This post limits the steering of a tiller-guided machine to 80° each way. It stands on an 8 mm steel plate, over a 14.3 mm hole 76 mm behind the steering axis. Taking the plate's top face as zero, an 8 mm stop plate turns with the steering between heights of 32 and 40 mm; its curved slot is 18 mm wide on the same 76 mm radius, and the post needs about 2 mm of room on each side in it. The tiller's arm sweeps over at 77 mm. When one rear wheel, 175 mm from the axis, meets a kerb, the drive pushes with up to 4.7 kN. Yearly need: 200, for outdoor use.

The kerb sets the load: 4.7 kN × 175 / 76 = 10.8 kN on the post, at a height of 36 mm.

A slot of 18 mm with 2 mm a side leaves a 14 mm pin. A plain 14 mm post would bend with 390 N m at its foot, about 1,450 MPa, so it fails. I therefore turn a 30 mm body up to 29 mm, just under the stop plate, where the foot sees 147 MPa. Only the last 16 mm is 14 mm thick. Its lever is then 7 mm, which gives 280 MPa against a yield of 345 for S355 bar of this size.

Below the body, a 14 mm spigot drops into the hole and places the post for welding. It is 7 mm long, so it stays inside the plate. Both diameters share one axis, which makes this a simple lathe part from 30 mm bar.

CAD program (FreeCAD, mm):

```python
"""Stop post."""

import FreeCAD as App
import Part
from FreeCAD import Vector

LIGHT = 8
STOP_PIN = 14


def lathe(profile):
    """A body of revolution about the Z axis, from (r, z) corners."""
    points = [Vector(r, 0, z) for r, z in profile]
    face = Part.Face(Part.makePolygon(points + [points[0]]))
    return face.revolve(Vector(0, 0, 0), Vector(0, 0, 1), 360)


def make_stop_post():
    """Its spigot places it in the plate's hole; z = 0 is the plate's top face"""
    return lathe([
        (0, 1 - LIGHT),
        (STOP_PIN / 2 - 1, 1 - LIGHT), (STOP_PIN / 2, 2 - LIGHT),
        (STOP_PIN / 2, 0),
        (15 - 1, 0), (15, 1),
        (15, 29 - 2), (15 - 2, 29),
        (STOP_PIN / 2, 29),
        (STOP_PIN / 2, 45 - 1), (STOP_PIN / 2 - 1, 45),
        (0, 45),
    ])


result = make_stop_post()
Part.show(result)
```
